Left side plate of a 34 kg withdrawable breaker. Connected position: x left from the middle, y from the cradle's front, z from the case's underside.

- Case side at x 142: M6 at y 153, 187, z 98, 211. Lugs 5.3 proud, 16 high, y 159 to 181, at z 26, 190, 271.
- Pins with 8 mm spigots (y, z): carrying (126, 76), (245, 76); lifting (60, 152), (238, 194); latch (66, 102).
- Pole-shaft bush, 14 outside: (100, 174).
- Hold-in pad, welded on, y 156 to 184, z 104 to 112: 8 kN forward. Its hook starts at x 146.
- Holds a shutter lever up: x 160 to 164, y 272, z 235.
- Trip unit at y 42: M4 at x 97, z 60, 269.5; leads pass behind it. Counter: M4 at x 76, 124, z 41; its leads at x 99.4. Cover post: M5 at x 135.2, z 12.
- Earthing, M5: (196, 168), (210, 168), (97, 151).
- Cable saddles inside, M3: (80, 252), (80, 228), (62, 181), (62, 71).
- 2,000 yearly.

Nearly everything on this side of the breaker hangs on one plane, so I use one sheet: 3 mm DC01, laser-cut and bent, then zinc plated once the hold-in pad is welded on. Its outer face lies at x 145, 1 clear of the hold-in hook.

Two bends save separate brackets. A front flange, 76 wide, carries trip unit, counter and cover post, with a window of 42 x 150 for the leads. The cover post's hole ends 1.3 from the bend, which would draw it oval, so it is drilled and tapped after bending. At the top rear a tab turns outward to x 166 and holds the shutter lever at z 235. It is 34 long.

The two lower lugs stand in windows of 40 x 17. Behind the front part the plate ends at z 229, below the third lug.

The pad lies close to the lower pair of screws, so they take most of its pull: 8 kN x 103 / 113 = 7.3 kN, or 3.65 kN each. On the hole's edge that is 3.65 kN / (6 x 3) = 203 MPa, the figure I would test first.

The model, in build123d:

```python
"""Left cheek. Here x runs to the right, so this side is negative, and z = 0 lies 124 below the case's underside."""

import math
from build123d import *

def polar(centre, radius, angle):
    return (centre[0] + radius * math.cos(math.radians(angle)), centre[1] + radius * math.sin(math.radians(angle)))


def heading(a, b):
    return math.degrees(math.atan2(b[1] - a[1], b[0] - a[0])) % 360


O = (0, 0)
LEFT = [-1, 0, 0]
RIGHT = [1, 0, 0]
FRONT = [0, -1, 0]
REAR = [0, 1, 0]
ABOVE = [0, 0, 1]
CLEAR = {3: 3.4, 4: 4.5, 5: 5.5, 6: 6.6, 8: 9}
POLE_PITCH = 95
POLES = (-POLE_PITCH, 0, POLE_PITCH)
SIDE_OUT, SIDE_T = 177, 3
SIDE_IN = SIDE_OUT - SIDE_T
HOOD_Y = (110, 268.5)
GUIDE_Z = 276
LEVER_PIVOT = (252.5, 386)
LEVER_X = (160, 164)
LEVER_TOE = polar(O, 30, -50)
TOE_R = 4
STRIKER_Z = LEVER_PIVOT[1] + LEVER_TOE[1] - TOE_R
CARRYING_PINS = [(126, 200), (245, 200)]
LATCH_PIVOT = (118, 226)
LATCH_PIN = (66, LATCH_PIVOT[1])
LIFTING_PINS = [(60, GUIDE_Z), (238, 318)]  # the breaker's centre of gravity lies between these, and a sling rises clear from each
CASE_W, CASE_Y, CASE_Z, PARTING_Y = 142, (132, 287), (124, 417), 170
CHEEK_T, CHEEK_Y = 3, 42
CHEEK_OUT = CASE_W + CHEEK_T
CHEEK_SCREWS = [(y, z) for y in (153, 187) for z in (222, 335)]
CASE_BOSS_H = 16
LUGS_Z = (150, 314, 395)
LUG_Y = (159, 181)
TUNNEL = (-POLE_PITCH / 2, 143.5)
EARTH_LEAF_Z = 292
EARTH_LEAF_SCREWS = [(y, EARTH_LEAF_Z) for y in (196, 210)]
POLE_SHAFT = (100, 298)
PLATE_IN = 39
PLATE_T = 4
PLATE_OUT = PLATE_IN + PLATE_T
LOWER_SCREW = (135.2, 136)
COUNTER_X = (-118.6, -80.2)
COUNTER_Z = (158.8, 171.2)
COUNTER_SCREWS_X = (-124, -76)
UNIT_X = (-137.6, -56.4)
UNIT_MID_X = sum(UNIT_X) / 2
UNIT_SCREWS = [(UNIT_MID_X, z) for z in (184, 393.5)]
BOND_SCREW = (97, 275)
GROMMET = (57, 305)
COUNTER_LEADS = (sum(COUNTER_X) / 2, sum(COUNTER_Z) / 2)
TRUNK_Z = 376
FOOT_SADDLE = (-80, TUNNEL[1])
SADDLES = {  # what it is screwed to, its seat, the way it stands, and the way of the wires
    "right": ("Front case", (POLES[2], CASE_Y[0], TRUNK_Z), FRONT, RIGHT),
    "middle": ("Front case", (POLES[1], CASE_Y[0], TRUNK_Z), FRONT, RIGHT),
    "left": ("Front case", (POLES[0], CASE_Y[0], TRUNK_Z), FRONT, RIGHT),
    "sensors foot": ("Front case", (FOOT_SADDLE[0], CASE_Y[0], FOOT_SADDLE[1]), FRONT, RIGHT),
    "sensors low": ("Front case", (-135, CASE_Y[0], 180), FRONT, ABOVE),
    "sensors high": ("Front case", (-135, CASE_Y[0], 300), FRONT, ABOVE),
    "trip unit": ("Left cheek", (-CASE_W, 80, TRUNK_Z), RIGHT, REAR),
    "sensors front": ("Left cheek", (-CASE_W, 80, 352), RIGHT, REAR),
    "counter high": ("Left cheek", (-CASE_W, 62, 305), RIGHT, ABOVE),
    "counter low": ("Left cheek", (-CASE_W, 62, 195), RIGHT, ABOVE),
    "switches": ("Right cheek", (CASE_W, 66, 345), LEFT, ABOVE),
    "limit": ("Right cheek", (CASE_W, 121, 272), LEFT, ABOVE),
    "motor": ("Right cheek", (CASE_W, 112, 206), LEFT, ABOVE),
    "closing": ("Right plate", (PLATE_OUT, GROMMET[0], 336), RIGHT, ABOVE),
    "side": ("Right side", (SIDE_IN, 150, 412), LEFT, REAR),
    "lip": ("Arc hood", (140, HOOD_Y[0], 468), FRONT, RIGHT),
}


def outline(points):
    """A face through corners (u, v) or (u, v, radius)."""
    corners = []
    for before, here, after in zip([points[-1], *points], points, [*points[1:], points[0]]):
        at, radius = Vector(*here[:2]), here[2] if len(here) > 2 else 0
        if radius:
            a, b = (Vector(*before[:2]) - at).normalized(), (Vector(*after[:2]) - at).normalized()
            half = math.acos(a.dot(b)) / 2
            run = radius / math.tan(half)
            corners.append([at + a * run, at + (a + b).normalized() * (radius / math.sin(half) - radius), at + b * run])
        else:
            corners.append([at])
    edges = []
    for corner, following in zip(corners, [*corners[1:], corners[0]]):
        if len(corner) == 3:
            edges.append(Edge.make_three_point_arc(*corner))
        if (following[0] - corner[-1]).length > 1e-6:
            edges.append(Edge.make_line(corner[-1], following[0]))
    return face_of(edges)


def face_of(edges):
    face = Face(Wire(edges))
    return face if face.normal_at().Z > 0 else -face


def rect(u0, u1, v0, v1, radius=0):
    return outline([(u0, v0, radius), (u1, v0, radius), (u1, v1, radius), (u0, v1, radius)])


def around(centre, wide, high, radius=0):
    return rect(centre[0] - wide / 2, centre[0] + wide / 2, centre[1] - high / 2, centre[1] + high / 2, radius)


def disc(centre, d):
    return face_of([Edge.make_circle(d / 2, Plane((*centre, 0)))])


def band(points, t, radius=None):
    """The section of a bent strip about its middle line; the inside radius is t unless given."""
    radius = t if radius is None else radius
    ways = [heading(a, b) for a, b in zip(points, points[1:])]
    left, right = [], []
    for point, before, after in zip(points, [ways[0], *ways], [*ways, ways[-1]]):
        turn = (after - before + 180) % 360 - 180
        for side, edge in ((1, left), (-1, right)):
            corner = polar(point, t / 2 / math.cos(math.radians(turn / 2)), before + turn / 2 + side * 90)
            edge.append((*corner, (radius if turn * side > 0 else radius + t) if turn else 0))
    return outline(left + right[::-1])


def pad(axis, faces, start, end, draft=0, mode=Mode.ADD, radius=0):
    """Extrudes a face, or several, from start to end along x (sketch in y, z), y (x, z) or z (x, y); with draft they narrow on the way, and a radius rounds the far end."""
    plane = {"x": Plane.YZ, "y": Plane.XZ, "z": Plane.XY}[axis]
    if axis == "y":
        start, end = -start, -end
    solids = []
    for face in faces if isinstance(faces, list) else [faces]:
        reach = face.normal_at() * abs(end - start)
        solid = Solid.extrude_taper(face, reach, draft) if draft else Solid.extrude(face, reach)
        if (solid.center().Z < 0) != (end < start):
            solid = solid.mirror(Plane.XY)
        if radius:
            solid = solid.fillet(radius, max(solid.faces(), key=lambda side: abs(side.center().Z)).edges())
        solids.append(plane.offset(start).from_local_coords(solid))
    add(solids, mode=mode)


def pocket(axis, faces, start, end, draft=0, radius=0):
    pad(axis, faces, start, end, draft, Mode.SUBTRACT, radius)


def drill(axis, d, centres, start, end):
    pocket(axis, [disc(centre, d) for centre in centres], start, end)


def saddle_holes(piece, axis):
    """Where the cable saddles' screws lie on a piece, seen along this axis."""
    return [tuple(v for v, name in zip(seat, "xyz") if name != axis) for on, seat, _, _ in SADDLES.values() if on == piece]


def span(pair):
    return pair[1] - pair[0]


def middle(pair):
    return sum(pair) / 2


def cheek(s, flange_x, flange_top):
    """A side plate of the breaker, with its front flange and the striker that lifts the shutter."""
    x, front, rear = s * (CASE_W + CHEEK_T / 2), CHEEK_Y + 2 * CHEEK_T, 292
    top = STRIKER_Z - 2 * CHEEK_T
    faces = sorted((s * CASE_W, s * CHEEK_OUT))
    pad("x", outline([(front, CASE_Z[0]), (rear, CASE_Z[0], 4), (rear, top), (140, top, 6), (112, 405, 6), (front, 405)]), *faces)
    pocket("x", [rect(75, 125, 215, 262, 8), *[around((PARTING_Y, z), span(LUG_Y) + 18, CASE_BOSS_H + 1, 2) for z in LUGS_Z[:2]]], *faces)
    pad("z", band([(x, front), (x, CHEEK_Y + CHEEK_T / 2), (s * flange_x, CHEEK_Y + CHEEK_T / 2)], CHEEK_T), CASE_Z[0], flange_top)
    pad("y", band([(x, top), (x, STRIKER_Z - CHEEK_T / 2), (s * (LEVER_X[1] + 2), STRIKER_Z - CHEEK_T / 2)], CHEEK_T), 258, rear)
    drill("x", CLEAR[6], CHEEK_SCREWS, *faces)
    drill("x", 8, [*CARRYING_PINS, *LIFTING_PINS, LATCH_PIN], *faces)
    drill("x", 5, EARTH_LEAF_SCREWS, *faces)
    drill("x", 14, [POLE_SHAFT], *faces)
    drill("y", 5, [(s * LOWER_SCREW[0], LOWER_SCREW[1])], CHEEK_Y, CHEEK_Y + CHEEK_T)


with BuildPart() as plate:
    cheek(-1, 69, 402)
    pocket("y", rect(-124, -82, 215, 365, 8), CHEEK_Y, CHEEK_Y + CHEEK_T)  # for the trip unit's leads
    drill("y", 4, [*UNIT_SCREWS, *[(x, middle(COUNTER_Z)) for x in COUNTER_SCREWS_X]], CHEEK_Y, CHEEK_Y + CHEEK_T)
    drill("y", 12, [COUNTER_LEADS], CHEEK_Y, CHEEK_Y + CHEEK_T)
    drill("x", 3, saddle_holes("Left cheek", "x"), -CHEEK_OUT, -CASE_W)
    drill("x", 5, [BOND_SCREW], -CHEEK_OUT, -CASE_W)

result = plate.part
```
